The last leg of a manipulator's forearm brings the tool down to working height. Start from the centre of its upper joint, where an 80 mm square S355 tube with 4 mm walls arrives, sloping 30° down. The tool flange must lie level, its centre 483 mm lower and 42 mm further out. It carries 180 kg. One 8 mm and three 4 mm air tubes run down inside. A stop valve goes in one side, centred 150 mm above the lower end along the leg. Behind its 86 × 58 mm plate, the valve is 48 mm wide and 25 mm deep, and two M5 screws 70 mm apart hold it. Nobody can reach inside to hold a nut. The shop builds 40 of these arms a year.

The two end points give a leg 485 mm long on its axis, leaning 5° from vertical. Stress decides little: 1,766 N at 42 mm is only 74 N m. The joint above decides more. I use the same 80 × 80 × 4 mm S355 section, so the mitred walls meet all round and the weld has no step.

The bend there is 55°, so each tube is cut at 27.5°. The lower end is cut at 5° to bring the flange level. The outer wall comes out at 509 mm and the inner at 461.

Inside, 72 mm remain for the valve and the air tubes beside it. A 50 mm hole passes the valve's 48 mm and stays hidden under its plate. The two M5 holes are tapped straight into the 4 mm wall, five threads each, which is enough for a light valve and needs no nuts.

The tube is mitre-sawn, drilled and tapped.

The part in FreeCAD (millimetres):

```python
"""Drop tube."""

import math
import FreeCAD as App
import Part
from FreeCAD import Vector

FORE, FORE_WALL, FORE_R = 80, 4, 8
DROP_L = 485
SLANT = 30
DROP = 85
BUTTON_UP = 150
BUTTON_HOLE = 50
BUTTON_SCREWS = 70


def tan(degrees):
    return math.tan(math.radians(degrees))


def rounded_bar(start, end, w, h, radius):
    """Solid bar along X, centred on the axis, with its long edges rounded."""
    bar = Part.makeBox(end - start, w, h, Vector(start, -w / 2, -h / 2))
    long_edges = [e for e in bar.Edges if e.BoundBox.XLength > (end - start) / 2]
    return bar.makeFillet(radius, long_edges)


def hollow_section(start, end, w, h, wall, radius):
    outer = rounded_bar(start, end, w, h, radius)
    inner = rounded_bar(start, end, w - 2 * wall, h - 2 * wall, radius - wall)
    return outer.cut(inner)


def mitred_tube(start, end, start_mitre, end_mitre):
    """Forearm tube along X; a positive mitre leaves the top wall the longer."""
    tube = hollow_section(start - FORE, end + FORE, FORE, FORE, FORE_WALL, FORE_R)
    # Side view between the two mitres, taller and wider than the tube
    side = Part.makePolygon([
        Vector(start + FORE * tan(start_mitre), -FORE, -FORE),
        Vector(end - FORE * tan(end_mitre), -FORE, -FORE),
        Vector(end + FORE * tan(end_mitre), -FORE, FORE),
        Vector(start - FORE * tan(start_mitre), -FORE, FORE),
        Vector(start + FORE * tan(start_mitre), -FORE, -FORE),
    ])
    return tube.common(Part.Face(side).extrude(Vector(0, 2 * FORE, 0)))


DROP_CUTS = (0, DROP_L, (DROP - SLANT) / 2, 90 - DROP)

tube = mitred_tube(*DROP_CUTS)

# Button hole and its screws, through the +Y wall only
button_x = DROP_L - BUTTON_UP
holes = [Part.makeCylinder(BUTTON_HOLE / 2, FORE, Vector(button_x, 0, 0), Vector(0, 1, 0))]
for dx in (-BUTTON_SCREWS / 2, BUTTON_SCREWS / 2):
    holes.append(Part.makeCylinder(5 / 2, FORE, Vector(button_x + dx, 0, 0), Vector(0, 1, 0)))

result = tube.cut(holes)
Part.show(result)
```
